This plate is the floor of a six-rotor drone's centre and carries arms, legs and battery. Positions are from its centre, x to the right; 200 a year.

- Six arm clevises, at 30° and every 60°: M3 at radii 125 and 147, 13 either side. Beside the plate, folded arms hang from radius 155 outward.
- Two leg brackets: M4 at x ±57 and ±108, y ±17.
- M3 for tray posts at (±50, ±70); for spacers at radius 119, at 60, 120, 240 and 300°; for the power board at radius 41, at 0, 120 and 240°.
- Battery socket, 27 x 13, long side tangential, at radius 105, 70°; M3 18.5 either side.
- Mast foot at (33, -57): three M3 at radius 8.5, at 30, 150 and 270°.
- Payload socket, M10, at (-33, -57).
- Aerial spigot, 7.8, at radius 104, 120°; M3 9.5 either side.

A leg can bring 41 N m, an arm 0.8 kN in the plane.

The legs' 41 N m sets the thickness, because it bends the plate, while the arms mostly pull in its plane. I take 3 mm of 7075-T6; 2 mm would see 2.25 times the bending stress at the same width.

Routing from sheet suits a flat part with this many openings and needs no tooling of its own. The outline is a disc of 133 mm radius with six lugs under the clevises. Each lug ends at radius 154. That leaves 7 mm of metal beyond the outer screw centres and 1 mm to the folded arm. Radii of 18 mm blend the lugs into the disc, so the arm's pull meets no sharp corner.

M3 holes are 3.2 mm and M4 holes 4.3 mm. The battery socket gets a 13.6 x 27.6 mm cutout, 0.3 mm clear all round. The outline has 0.3 mm chamfers, since hands hold the craft here.

CAD program (build123d, mm):

```python
"""Bottom plate."""

from math import cos, hypot, radians, sin
from build123d import *

ARMS = 6
FIRST_ARM = 90
ARM_ANGLES = [FIRST_ARM + 360 / ARMS * k for k in range(ARMS)]
CLEAR = {2.5: 2.7, 3: 3.2, 4: 4.3}  # clearance holes
EDGE_BREAK = 0.3
PLATE_R = 133
LUG_BLEND = 18
LUG_CORNER = 3
BOTTOM_T = 3
LUG_ROOT_R = 120
LUG_ROOT_W = 46
BOTTOM_LUG_R, BOTTOM_LUG_W = 154, 40
SPACER_R, SPACER_ANGLES = 119, (60, 120, 240, 300)
MAST_R = 66
MAST_ANGLE = 300
MAST_SCREW_R = 8.5
AERIAL_R = 104
AERIAL_ANGLE = 120
AERIAL_SCREWS = 19
AERIAL_PORT = 8
BOARD_SCREW_R, BOARD_SCREW_ANGLES = 41, (0, 120, 240)
INLET_R, INLET_ANGLE = 105, 70
INLET_W = 27
INLET_T = 13
INLET_SCREWS = 37
PAYLOAD_PORT_R = 66
PAYLOAD_PORT_ANGLE = 240
M8_HOLE = 10.2
POST_X = 50
POST_Y = 70
LEG_X = 78
BRACKET_SCREWS = [(x, y) for x in (-21, 30) for y in (-17, 17)]
PIVOT_R = 158
CLEVIS_SCREWS = [(x, y) for x in (-33, -11) for y in (-13, 13)]


def polar(r, angle, side=0):
    a = radians(angle)
    return r * cos(a) - side * sin(a), r * sin(a) + side * cos(a)


def corners(sketch, test):
    return [v for v in sketch.vertices() if test(v.X, v.Y)]


LUG_HOLES = [polar(PIVOT_R + x, a, y) for a in ARM_ANGLES for x, y in CLEVIS_SCREWS]
SPACER_HOLES = [polar(SPACER_R, a) for a in SPACER_ANGLES]
POST_HOLES = [(x, y) for x in (-POST_X, POST_X) for y in (-POST_Y, POST_Y)]
BOARD_HOLES = [polar(BOARD_SCREW_R, a) for a in BOARD_SCREW_ANGLES]
INLET_HOLES = [polar(INLET_R, INLET_ANGLE, s * INLET_SCREWS / 2) for s in (-1, 1)]
MAST_AT, AERIAL_AT, PAYLOAD_PORT = polar(MAST_R, MAST_ANGLE), polar(AERIAL_R, AERIAL_ANGLE), polar(PAYLOAD_PORT_R, PAYLOAD_PORT_ANGLE)
FOOT_HOLES = [polar(MAST_SCREW_R, a) for a in (30, 150, 270)]
MAST_HOLES = [(MAST_AT[0] + x, MAST_AT[1] + y) for x, y in FOOT_HOLES]
AERIAL_HOLES = [polar(AERIAL_R, AERIAL_ANGLE, s * AERIAL_SCREWS / 2) for s in (-1, 1)]
LEG_HOLES = [(s * (LEG_X + x), s * y) for s in (1, -1) for x, y in BRACKET_SCREWS]
BOTTOM_HOLES = LUG_HOLES + SPACER_HOLES + POST_HOLES + BOARD_HOLES + INLET_HOLES + MAST_HOLES + AERIAL_HOLES


def lugged_disc(lug_r, tip_w):
    with BuildSketch() as disc:
        Circle(PLATE_R)
        with PolarLocations(0, ARMS, FIRST_ARM):
            Polygon((LUG_ROOT_R, -LUG_ROOT_W / 2), (lug_r, -tip_w / 2), (lug_r, tip_w / 2), (LUG_ROOT_R, LUG_ROOT_W / 2), align=None)
        tips = hypot(lug_r, tip_w / 2)
        fillet(corners(disc, lambda x, y: abs(hypot(x, y) - tips) < 0.01), LUG_CORNER)
        fillet(corners(disc, lambda x, y: abs(hypot(x, y) - PLATE_R) < 0.01 and abs(y) > 1), LUG_BLEND)
    return disc.sketch


def inlet_cutout():
    with BuildSketch() as cutout:
        with PolarLocations(INLET_R, 1, INLET_ANGLE):
            RectangleRounded(INLET_T + 0.6, INLET_W + 0.6, 2.2)
    return cutout.sketch


with BuildPart() as plate:
    extrude(lugged_disc(BOTTOM_LUG_R, BOTTOM_LUG_W), BOTTOM_T)
    chamfer(plate.faces().filter_by(Plane.XY).edges(), EDGE_BREAK)
    extrude(inlet_cutout(), BOTTOM_T, mode=Mode.SUBTRACT)
    with Locations(*BOTTOM_HOLES):
        Hole(CLEAR[3] / 2)
    with Locations(*LEG_HOLES):
        Hole(CLEAR[4] / 2)
    with Locations(AERIAL_AT):
        Hole(AERIAL_PORT / 2)
    with Locations(PAYLOAD_PORT):
        Hole(M8_HOLE / 2)

result = plate.part
```
